Wanted: the removable top half of a barrel support on a food filling machine. It comes off at each thorough wash, with a hex key.

- The barrel is 76.1 mm outside; all sizes count from its axis.
- The lower half is a 14 mm thick block, 100 mm wide. Its top face lies 0.5 mm below the axis and has M5 threads 13 mm deep at ±44 mm.
- The halves must pull onto the barrel without touching each other.
- The barrel is pushed lengthwise with 589 N at each support. Friction alone has to hold it; count on a coefficient of 0.15.
- No screw heads may stand above the top, where cloths and fingers pass.
- Wash water at up to 80 °C.
- Each machine has two, so 1,000 are needed a year.

Friction decides the screws. The barrel is squeezed from above and below, so two screws with a force F each hold 0.15 x 2 x 2F. For 589 N, F is about 1 kN, which is light work for an M5.

The cap starts 0.5 mm above the axis. With the lower half's 0.5 mm this leaves a 1 mm gap, so the screw force goes into the barrel. The bore has the barrel's diameter.

It is milled from 6061-T6 and anodised, 100 mm wide and 14 mm thick to match the block below. The top is flat at 45 mm, which leaves 7 mm of metal over the barrel. Counterbores 9 mm wide and 6 mm deep hide the M5 heads. From their floor a 50 mm screw reaches 10.5 mm into the lower thread, two diameters. Outside each counterbore 1.5 mm of wall remains.

The model, in CadQuery:

```python
"""Saddle cap."""

import cadquery as cq

CLEAR = {3: 3.4, 4: 4.5, 5: 5.5, 6: 6.6, 8: 9, 10: 11}
PLATE_T = 14
BARREL_D = 76.1
SADDLE_W = 100
SADDLE_TOP = 45
SPLIT = 1
CAP_SCREWS = (-44, 44)
CAP_SINK = (9, 6)


def saddle(low, high):
    barrel = cq.Workplane("XY").circle(BARREL_D / 2).extrude(PLATE_T)
    return (
        cq.Workplane("XY")
        .center(0, (low + high) / 2)
        .rect(SADDLE_W, high - low)
        .extrude(PLATE_T)
        .cut(barrel)
    )


cap = (
    saddle(SPLIT / 2, SADDLE_TOP)
    .copyWorkplane(cq.Workplane("ZX", origin=(0, SADDLE_TOP, PLATE_T / 2)))
    .pushPoints([(0, x) for x in CAP_SCREWS])
    .cboreHole(CLEAR[5], CAP_SINK[0], CAP_SINK[1], SADDLE_TOP)
)

result = cap
```
